A hopping leg runs in circles at the end of this arm, which holds it upright and carries its weight of 4.1 N, 500 mm from the post's axis. Along the arm, from that axis, sit a 10.05 mm socket whose floor is at 46.5 mm and whose mouth is at 60.5 mm, a spring's clamp at 179 mm, and the leg's two clamps at 458 and 505 mm, each clamp 14 mm long with a 10.1 mm bore that must slide on. The hip motor twists it with 1.2 N m in a hop and 2.4 N m when stalled, the body may pitch by 5° at most in a hop, and every gram hops along; two a year, for a dry laboratory.

The bores settle the outside at 10 mm, so the open question is what lies inside. A solid bar would weigh 99 g. A tube with a 1 mm wall weighs 36 g and keeps 59 % of the bar's stiffness, since the middle does little in bending or twist.

About 390 mm lies free between the socket and the nearer leg clamp. Twist is 1200 × 390/(26,000 × 580) = 0.031 rad, or 1.8° in a hop, and 3.6° at stall. If the leg hangs with the arm on its stop, the socket's mouth sees 4.1 × 0.44 = 1.8 N m, or 31 MPa.

Drawn 6061-T6 tube is sawn to 466.5 mm and anodised. It reaches 513 mm from the post, 1 mm past the outer clamp. There are no holes: everything clamps on, so each place can be adjusted and no section is weakened.

The model, in OpenSCAD:

```openscad
// Boom, along z: z = 0 is the end on the socket's floor, 46.5 mm from the post's axis, and +z points away from the post.

$fn = 96;

radius = 500;                // post to the leg's plane
lift_offset = 28;            // lift axis in front of the post
tube_d = 10;
tube_wall = 1;
socket_depth = 14;
knee_block_l = 32.5;
boom_overhang = 13;          // past the leg's plane
boom_root = lift_offset + knee_block_l - socket_depth;
boom_l = radius + boom_overhang - boom_root;
outside = tube_d;
bore = tube_d - 2 * tube_wall;
length = boom_l;
eps = 0.01;

difference() {
    cylinder(d = outside, h = length);
    translate([0, 0, -eps])
        cylinder(d = bore, h = length + 2 * eps);
}
```
